Mill scale falls on the guide rails of our press brake and would score the bronze liners that run on them. Please design the wiper for the guides' ends. The rail is 50 mm square and bolted to an upright, so only three of its faces are free. Take the rail's axis as datum, with x toward the upright, whose face is at 25. The liners lie along the three free faces: 42 wide, centred on them, and with their backs up to 38 from the axis. The guide's end face beyond them, from x -38 to -145, can be tapped. A steel cover plate goes over the wiper and is screwed down to 4 mm from that face. The guide travels 160 mm at up to 80 mm/s, 2 million times, on a greased rail. Wipers must be replaceable with the ram in place. We need 1200 a year.

Felt suits this place: it holds grease, gives way to the rail and catches scale without scratching. It is die-cut from 5 mm sheet, a cheap cut at 1200 a year.

The shape is a C round the rail. An opening of 50 mm, the rail's own size, would only just touch the three free faces. The cover squeezes the felt from 5 to 4 mm, but that mostly closes its pores and hardly presses its edge against the rail: a little wear, or a cut slightly too wide, would let scale through to the liners. So the opening is 48 mm wide and its floor lies at x -24, and the felt presses on each face with 1 mm to spare. Because the C is open toward the upright, it slides on from the side while ram and rail stay where they are.

The arms are 14 mm wide and reach 38 from the axis, so they hide the liners' ends completely. They stop at x 21, level with the liners' edges and 4 mm short of the upright. The back runs on to x -62, which gives room for two 5.5 mm screw holes at x -50, clear of the side liner.

CAD program (FreeCAD, mm):

```python
"""Guide wiper."""

import FreeCAD as App
import Part
from FreeCAD import Vector

SIDES = (-1, 1)
RAIL = 50
GUIDE_REACH = 21
WIPER_T = 5
WIPER_SCREWS = [(-50, s * 22) for s in SIDES]

t = WIPER_T
gap = -1  # the felt presses on each free face of the rail by so much

inner = RAIL / 2 + gap
corners = [(-62, -38), (GUIDE_REACH, -38), (GUIDE_REACH, -inner), (-inner, -inner), (-inner, inner), (GUIDE_REACH, inner), (GUIDE_REACH, 38), (-62, 38)]
points = [Vector(x, y, -t / 2) for x, y in corners]
wiper = Part.Face(Part.makePolygon(points + points[:1])).extrude(Vector(0, 0, t))

# The two outer corners at the back
back = [e for e in wiper.Edges if abs(e.CenterOfMass.x + 62) < 0.01 and abs(e.CenterOfMass.z) < 0.01 and abs(e.Length - t) < 0.01]
wiper = wiper.makeFillet(5, back)

for x, y in WIPER_SCREWS:
    wiper = wiper.cut(Part.makeCylinder(5.5 / 2, t, Vector(x, y, -t / 2)))

result = wiper
Part.show(result)
```
